- The piece the user holds when cranking a valve's handwheel; it must spin freely on its post.
- Datum: the wheel's top face, where a flat round boss of 16 mm carries the foot.
- Post: 24 mm from the wheel's axis, 8 mm in diameter up to 32 mm above the datum, then a head 11 mm across and 4.5 mm high. The head keeps the grip on. A screwdriver slot in its top 2 mm must stay reachable.
- Room: nothing may pass 45 mm from the wheel's axis.
- Load: one hand, normally up to 100 N, now and then 200 N sideways.
- It stays on while the valve is baked; the housing below then reaches about 130 °C.
- Quantity: 800 a year.

A small knob that turns on a fixed post and stays on through a bake suits phenolic, pressed in a two-part mould.

The outside is widest, 17 mm, at 27 mm above the foot, and the mould parts there. It narrows to 12.5 mm at the foot and 16.6 mm at the top, so both halves release. The foot stays within the 16 mm boss and keeps a 2.1 mm wall around the bore.

The bore is 8.3 mm at the foot and widens to 8.9 mm, because its core pin draws out upward. At 31.6 mm it steps out to 11.6 mm for the post's head. The post's shank is 32 mm long, which leaves 0.4 mm of end play, so tightening the post cannot clamp the grip. The top ends at 34.5 mm, level with the floor of the screwdriver slot.

At 200 N the bore sees on average 200/(8 × 31.6) = 0.8 MPa.

CAD program (CadQuery, mm):

```python
"""Grip."""

from math import atan2, radians, tan
import cadquery as cq

GRIP_H, GRIP_D, GRIP_FOOT_D, GRIP_BELLY = 34.5, 17, 12.5, 27
POST_D = 8
POST_L = 32
POST_HEAD_D = 11

seat = POST_L - 0.4

# the belly leaves its widest point 1 degree off vertical, leaning inward
inset = (GRIP_D - GRIP_FOOT_D) / 2
bulge = tan((atan2(inset, GRIP_BELLY) - radians(1)) / 2) / 2
belly_mid = (
    (GRIP_D + GRIP_FOOT_D) / 4 + GRIP_BELLY * bulge,
    GRIP_BELLY / 2 - inset * bulge,
)

grip = (
    cq.Workplane("XZ")
    .moveTo(GRIP_D / 2, GRIP_BELLY)
    .threePointArc(belly_mid, (GRIP_FOOT_D / 2, 0))
    .lineTo(POST_D / 2 + 0.15, 0)
    .lineTo(POST_D / 2 + 0.45, seat)
    .lineTo(POST_HEAD_D / 2 + 0.3, seat)
    .lineTo(POST_HEAD_D / 2 + 0.4, GRIP_H)
    .lineTo(GRIP_D / 2 - 0.2, GRIP_H)
    .close()
    .revolve(360, (0, 0, 0), (0, 1, 0))
    .faces(">Z")
    .edges(cq.selectors.RadiusNthSelector(-1))
    .fillet(1.5)
)

result = grip
```
